The robot's forward depth camera needs a stand on the lifting carriage, between the arms. The carriage's top is a 6 mm plate with four 4.5 mm holes, 22 mm apart fore and aft and 44 mm apart across; their centre is the datum. The camera (72 g) sits in a rounded shell, 112 mm wide and 32 mm high, with a flat back. That back belongs 21 mm ahead of the datum with its middle 118 mm up. Two screws 45 mm apart go from behind through the shell's 2 mm back into the camera's M3 threads, which are 4 mm deep.

Watch the fixed mast behind. At the top of the lift its front face is 83 mm behind the datum at 20 mm up, and comes 24 mm nearer for each 100 mm of height. A finger, 25 mm, must fit between. Forty a year.

Load is next to nothing here; position and finger room matter. A hollow sintered PA12 stand gives both without tooling.

It is 132 mm high, 104 mm wide and 72 mm deep at its foot. From 20 mm up the back slopes forward, so that about 26 mm stays free to the mast at the top, the tightest place.

The back is left open. That lets the powder out and lets a driver reach the two camera screws. The front wall is 7 mm thick, so an M3 x 12 screw passes it and the shell's 2 mm, and ends 3 mm into the camera's 4 mm thread. The side walls are 5 mm with two windows each, and the front corners are cut off.

The floor is 11 mm thick, with four 3.3 mm pilot holes. Thread-forming screws of 4.2 x 16 come up through the 6 mm plate and hold in 10 mm of nylon.

The part in CadQuery (millimetres):

```python
"""Tower. x runs forward, and z up from the top of the carriage's plate; the datum, the centre of the four holes, lies at x = 163, y = 0."""

import math
import cadquery as cq

CLEAR = {2: 2.4, 3: 3.4, 4: 4.5, 5: 5.5, 6: 6.6}
PILOT = {2.9: 2.3, 4.2: 3.3}  # for thread-forming screws in printed pieces
LEAN = 9
SPINE_X = 112
TOWER_H, TOWER_HALF, TOWER_FRONT = 132, 52, 184
TOWER_SCREWS = [(x, y) for x in (152, 174) for y in (-22, 22)]
BAR_Z = 118
DEPTH_SCREWS = [(-22.5, 0), (22.5, 0)]


def tan(a):
    return math.tan(math.radians(a))


def both_sides(half):
    return [*half, *[(x, -y) for x, y in reversed(half)]]


def window(points, r):
    """An opening through both side walls, with rounded corners."""
    sketch = cq.Sketch().polygon([*points, points[0]]).vertices().fillet(r)
    return cq.Workplane("XZ", origin=(0, TOWER_HALF, 0)).placeSketch(sketch).extrude(2 * TOWER_HALF)


def make_tower():
    lean = TOWER_H * tan(LEAN)
    tower = (
        cq.Workplane("XY")
        .polyline(both_sides([(SPINE_X, TOWER_HALF), (TOWER_FRONT - 14, TOWER_HALF), (TOWER_FRONT, TOWER_HALF - 14)]))
        .close()
        .extrude(TOWER_H)
    )
    # it passes the mast at a finger's width
    back = (
        cq.Workplane("XZ", origin=(0, TOWER_HALF, 0))
        .polyline([(SPINE_X, 20), (SPINE_X, TOWER_H), (SPINE_X + lean + 1, TOWER_H)])
        .close()
        .extrude(2 * TOWER_HALF)
    )
    inside = (
        cq.Workplane("XY", origin=(0, 0, 11))
        .polyline(both_sides([(SPINE_X, TOWER_HALF - 5), (TOWER_FRONT - 17, TOWER_HALF - 5), (TOWER_FRONT - 7, TOWER_HALF - 15)]))
        .close()
        .extrude(TOWER_H - 16)
    )
    foot_holes = cq.Workplane("XY").pushPoints(TOWER_SCREWS).circle(PILOT[4.2] / 2).extrude(11)
    bar_holes = (
        cq.Workplane("YZ", origin=(TOWER_FRONT, 0, 0))
        .pushPoints([(y, BAR_Z) for y, _ in DEPTH_SCREWS])
        .circle(CLEAR[3] / 2)
        .extrude(-7)
    )
    return (
        tower.cut(back)
        .cut(window([(124, 20), (129, 62), (160, 62), (160, 20)], 3))
        .cut(window([(132, 76), (150, 120), (160, 120), (160, 76)], 3))
        .cut(inside)
        .cut(foot_holes)
        .cut(bar_holes)
    )


result = make_tower()
```
